The rear of a microscope's stage has to be held 7.0 mm above the milled deck of its stand, at two places 60 mm apart. At each place an M5 screw passes down through a 5.5 mm hole in the stage into the deck; the stage's rear edge lies 10 mm behind the screw's axis. The front of the stage rests on a fixed seat 191 mm further forward, and the two ends must agree so that the stage lies level. Design the support that goes round each screw. It bears the screw's clamping force, taken as 3 kN, and a share of a 20 N hand load. We need 2,000 a year, for a room where ethanol is wiped about.

The one dimension that counts is the height. An error of 0.05 mm over the 191 mm to the front seat tilts the stage by 0.026 mm in 100 mm, which the user would have to refocus. So the drawing holds the height to 7 ±0.02 mm after anodising, which keeps the posts' share of that tilt to 0.01 mm in 100 mm. Sideways the posts stand only 60 mm apart, so the two under one stage are paired to within 0.01 mm of each other: at most 0.017 mm in 100 mm.

A plain round spacer does the job: 7 mm long, 14 mm outside, with a 5.5 mm bore that clears the M5 screw. It stays 3 mm inside the stage's rear edge. The section is π/4 × (14² − 5.5²) = 130 mm², so 3 kN gives 23 MPa, low for aluminium 6061-T6.

It is turned from bar, which brings both end faces square to the bore. The corners are broken by 0.3 mm so that no burr holds the stage off its seat. Anodising protects it from ethanol.

The part in build123d (millimetres):

```python
"""Stage post."""

from build123d import *

DECK = 228
STAGE_Z = 250
STAGE_T = 15


def turn(*outline, edge=0.3, mode=Mode.ADD):
    """Revolves an outline of (diameter, z), with its outside corners broken."""
    points = [Vector(d / 2, z) for d, z in outline]
    way = sum(a.cross(b).Z for a, b in zip(points, points[1:] + points[:1]))
    broken = []
    for a, b, c in zip(points[-1:] + points, points, points[1:] + points[:1]):
        u, v = a - b, c - b
        sharp = edge and b.X and v.cross(u).Z * way > 0 and u.get_angle(v) < 100 and min(u.length, v.length) > 2.5 * edge
        broken += [b + u.normalized() * edge, b + v.normalized() * edge] if sharp else [b]
    with BuildSketch(Plane.XZ) as s:
        Polygon(*(broken if way > 0 else broken[::-1]), align=None)
    revolve(s.sketch, Axis.Z, mode=mode)


def stepped(start, outside, inside=(), edge=0.3):
    """A turned body from start upward; outside and inside list each (diameter, z where it ends)."""
    def side(steps):
        return [p for (d, z), z0 in zip(steps, [start] + [z for _, z in steps]) for p in ((d, z0), (d, z))]
    turn(*side(outside), *side(inside or [(0, outside[-1][1])])[::-1], edge=edge)


with BuildPart() as p:
    stepped(0, [(14, STAGE_Z - STAGE_T - DECK)], [(5.5, STAGE_Z - STAGE_T - DECK)])

result = p.part
```
